Each channel of a 96-channel pipette ends in a fitting that holds a disposable tip, airtight, and lets it be pushed off.

Heights are from the carriage's underside, up positive:
- Cylinder block: lower face at z 6 mm, with a 5.6 mm recess 1.3 mm deep, then an M5 thread up to z 13. Channels lie 9 mm apart.
- O-rings of 4 x 1 mm seal toward block and tip.
- A stripper plate with 6.8 mm holes surrounds the fitting from z 6 down to its stepped face, at z -4 for the middle 32 channels, -2 for the next 28 and 0 for the outer 36. It slides down 10 mm.
- Tip: its rim must stop at z -4.5. It takes a nose of 5.6 mm. Its locking ring, 6.05 mm inside, lies next to the rim.
- Seating force: 430 N for all 96, so 4.5 N each. The tip must sit straight.
- Replaceable from below, with neighbours in place.
- Humid air and splashes; 48,000 a year.

At 48,000 a year, cutting speed matters, so the fitting is turned from brass C360. It stays bare: humid air and splashes tarnish brass, but don't rust it. Ammonia can crack it under stress, so such splashes must be wiped off.

The locking ring decides the shape. A full bead of 6.4 mm would stretch the 6.05 mm ring by 6 %, on 96 tips at once. Three milled reliefs leave only three lobes on that diameter. The way round them is just under the 19.0 mm of the ring's inside, so the ring bends over them without being stretched. The tip then rests against the shoulder of the 6.5 mm body.

A cone leads the tip in. Above it, an O-ring groove at z -9 seals the tip. A 4 mm neck under the M5 thread holds the second ring in the block's recess, where its cord is squeezed by a fifth.

No spanner fits between neighbours 9 mm apart, so a hexagon socket for a 2 mm key is broached 3 mm deep into the nose. A 2 mm bore carries the air.

CAD program (FreeCAD, mm):

```python
"""Tip fitting. M5 into the block, by a key in its nose; one O-ring seals it there. A tip is centred by the cone, seals on the other, and snaps over three lobes against the shoulder."""

import math

import FreeCAD as App
import Part
from FreeCAD import Vector

CYLINDER_Z = 6
FITTING_D, FITTING_END, TIP_SEAT, O_RING_Z, KEY_AF, KEY_DEPTH = 6.5, -16, -4.5, -9, 2.04, 3  # a socket for a 2 mm key
LOBE_D, LOBE_Z, LOBES, RELIEF_D, RELIEF_ARC, RELIEF_CUTTER = 6.4, (-7.9, -6.5, -6.2, -5.3), (30, 150, 270), 5.64, (28, 92), 3  # the ramp's foot, the crest, the back's foot
GLAND_D = (4, 5.6)
GLAND_H = 1.3
FITTING_THREAD = 5.2


def turned(profile):
    """A half section (r, z), revolved about z."""
    points = [Vector(x, 0, z) for x, z in profile]
    face = Part.Face(Part.makePolygon(points + points[:1]))
    return face.revolve(Vector(0, 0, 0), Vector(0, 0, 1), 360)


def polar(radius, angle, z=0):
    """A point at a radius and an angle in degrees about z."""
    a = math.radians(angle)
    return Vector(radius * math.cos(a), radius * math.sin(a), z)


r, (neck, nose), z, w, top = FITTING_D / 2, [d / 2 for d in GLAND_D], O_RING_Z, GLAND_H / 2, CYLINDER_Z + GLAND_H + FITTING_THREAD
bead, (start, end) = zip((nose, LOBE_D / 2, LOBE_D / 2, nose), LOBE_Z), RELIEF_ARC
fitting = turned([(1, FITTING_END), (2.1, FITTING_END), (2.4, FITTING_END + 2.5), (nose, z - 1.4), (nose, z - w), (neck, z - w), (neck, z + w), (nose, z + w), *bead, (nose, TIP_SEAT), (r, TIP_SEAT),
                  (r, CYLINDER_Z), (neck, CYLINDER_Z), (neck, CYLINDER_Z + GLAND_H), (2.5, CYLINDER_Z + GLAND_H), (2.5, top - 0.5), (2, top), (1, top)])

# three reliefs leave the lobes of the bead
inner, middle, outer = RELIEF_D / 2, (RELIEF_D + RELIEF_CUTTER) / 2, RELIEF_D / 2 + RELIEF_CUTTER
for lobe in LOBES:
    a, b = lobe + start, lobe + end
    a_in, a_out = polar(inner, a, LOBE_Z[0]), polar(outer, a, LOBE_Z[0])
    b_in, b_out = polar(inner, b, LOBE_Z[0]), polar(outer, b, LOBE_Z[0])
    a_tip = polar(middle, a, LOBE_Z[0]) + polar(RELIEF_CUTTER / 2, a - 90)
    b_tip = polar(middle, b, LOBE_Z[0]) + polar(RELIEF_CUTTER / 2, b + 90)
    slot = Part.Wire([
        Part.Arc(a_out, polar(outer, (a + b) / 2, LOBE_Z[0]), b_out).toShape(),
        Part.Arc(b_out, b_tip, b_in).toShape(),
        Part.Arc(b_in, polar(inner, (a + b) / 2, LOBE_Z[0]), a_in).toShape(),
        Part.Arc(a_in, a_tip, a_out).toShape(),
    ])
    fitting = fitting.cut(Part.Face(slot).extrude(Vector(0, 0, LOBE_Z[-1] - LOBE_Z[0])))

corner = KEY_AF / 2 / math.cos(math.radians(30))
key = Part.Face(Part.makePolygon([polar(corner, 60 * (i % 6), FITTING_END) for i in range(7)]))
fitting = fitting.cut(key.extrude(Vector(0, 0, KEY_DEPTH)))

result = fitting
Part.show(result)
```
